At the drive end of a driverless truck, a 1.2 kg safety scanner looks out through a gap between two corner bumpers, and it needs a carrier that can be taken off whole without losing the scanner's setting; 120 are needed a year. The gap is 368 mm wide, the bumpers are 12.7 mm thick and run from 32 to 258 mm above the floor, and the carrier lies against their inner faces, held by M6 bolts from outside at 200 mm either side of the middle, 110 and 212 high. The scanner is fixed from behind by four M5 screws, 36 either side of the middle, 122 and 172 high, with its 16 mm plug led through between them, and a steel guard is to be welded on above and beside it.

The scanner's aim depends on a flat, stiff seat, and a guard has to be welded to it. One plate of 7.94 mm S235 does both, cut by laser, then drilled and tapped.

It is 430 mm wide and laps each bumper by 31 mm, enough for the bolts. From 36 to 236 mm high it also closes the gap round the scanner, so little can be kicked into the wheel bay.

The four M6 threads are in the plate itself. A fitter undoes the bolts from outside and needs no hand on a nut behind the bumper. The thickness gives them almost eight turns. The scanner's screws pass through 5.5 mm holes from behind and stay untouched when the carrier comes off. A 20 mm hole in the middle takes a grommet and still passes the plug.

CAD program (CadQuery, mm):

```python
"""Scanner plate, drawn lying flat: x runs across from the middle, y up from the floor, and z = 0 is the face against the bumpers."""

import cadquery as cq

T8 = 7.94
T13 = 12.7
CLEAR = {3: 3.4, 4: 4.5, 5: 5.5, 6: 6.6, 8: 9.0, 10: 11.0, 12: 13.5}
SIDES = (-1, 1)
SKIRT_REAR = -909
SCANNER_PLATE_X = SKIRT_REAR + T13
SCANNER_BOLTS = [(s * 200, z) for s in SIDES for z in (110, 212)]
SCANNER_SCREWS = [(s * 36, z) for s in SIDES for z in (122, 172)]
VISOR = [(SCANNER_PLATE_X, 236), (-950, 236), (-994, 196), (-994, 150)]
SMALL_WAY = 20
SCANNER_WAY = (0, 147)

t = T8
holes = [(6, SCANNER_BOLTS), (CLEAR[5], SCANNER_SCREWS), (SMALL_WAY, [SCANNER_WAY])]

part = (
    cq.Workplane("XY", origin=(0, 36, 0))
    .box(2 * 215, VISOR[0][1] - 36, t, centered=(True, False, False))
    .edges("|Z")
    .fillet(5)
)
for d, at in holes:
    part = part.cut(cq.Workplane("XY").pushPoints(at).circle(d / 2).extrude(t))

result = part
```
